- Carries the rotor of a small brushless motor and centres its propeller. The propeller is screwed to the rotor, so no drive torque passes here.
- Datum: z = 0 at the lower face of the lower bearing, z up.
- Bearings of 2 mm bore at z = 0 to 2.5 and 5.5 to 8; inner rings 2.9 mm outside.
- Rotor hub: 2.00 mm bore from z = 9 to 11.3, pressed on from above.
- Propeller: 1.55 mm bore from z = 11.3 to 16.
- Below the lower bearing: a 0.2 mm washer and a DIN 6799 1.5 clip, 0.4 mm thick. End play 0.1 mm.
- Free room down to z = -3.
- 4 N of upward pull at 40,000 rpm.
- 20,000 a year.

Two things wear a shaft like this: the bearing seats and the clip groove. I turn it from 420 stainless, harden it and grind it; 420 hardens and also resists damp grass.

A collar from z = 8 to 9 does two jobs. It stops the rotor hub when that is pressed on, and it stands on the upper bearing. At 2.9 mm it matches the inner ring, so it rubs on nothing that stands still. Above it the seat is 2.02 mm, a 0.02 mm press that has to hold 4 N.

The top steps down to 1.5 mm for the propeller and ends at z = 15.5, half a millimetre inside its hub. The clip groove is 1.5 mm across and 0.45 mm wide, with its lower face at z = -0.7: washer, clip and play add up to exactly that. The pull there is 4 N over 1.8 mm², about 2 MPa.

CAD program (FreeCAD, mm):

```python
"""Shaft. The bell is pressed down to the collar, which stands on the upper bearing's inner ring."""

import FreeCAD as App
import Part
from FreeCAD import Vector

TUBE_TOP = 8
BEARING_D = 2
INNER_RING_D = 2.9
LEAD_IN = 0.15
HUB_Z = 9
BELL_TOP = 11.3
SHAFT_D, SHAFT_PRESS, SHAFT_END, SHAFT_TOP, PROP_SHAFT_D = 2, 0.02, -1.5, 15.5, 1.5
WASHER_T, END_PLAY = 0.2, 0.1
CLIP_GROOVE_D = 1.5
CLIP_GROOVE_W = 0.45
CLIP_T = 0.4


def turned(profile):
    """The half section through (radius, z), ready to revolve."""
    points = [Vector(radius, 0, z) for radius, z in profile]
    return Part.Face(Part.makePolygon(points + points[:1]))


GROOVE_BOTTOM = -WASHER_T - END_PLAY - CLIP_T
GROOVE_TOP = GROOVE_BOTTOM + CLIP_GROOVE_W

r, collar, seat, end, c = SHAFT_D / 2, INNER_RING_D / 2, (BEARING_D + SHAFT_PRESS) / 2, PROP_SHAFT_D / 2, LEAD_IN
shaft = turned([(0, SHAFT_END), (r - c, SHAFT_END), (r, SHAFT_END + c), (r, GROOVE_BOTTOM), (CLIP_GROOVE_D / 2, GROOVE_BOTTOM),
                (CLIP_GROOVE_D / 2, GROOVE_TOP), (r, GROOVE_TOP), (r, TUBE_TOP), (collar, TUBE_TOP), (collar, HUB_Z), (seat, HUB_Z), (seat, BELL_TOP - c),
                (seat - c, BELL_TOP), (end, BELL_TOP), (end, SHAFT_TOP - c), (end - c, SHAFT_TOP), (0, SHAFT_TOP)]).revolve(Vector(0, 0, 0), Vector(0, 0, 1), 360)

result = shaft
Part.show(result)
```
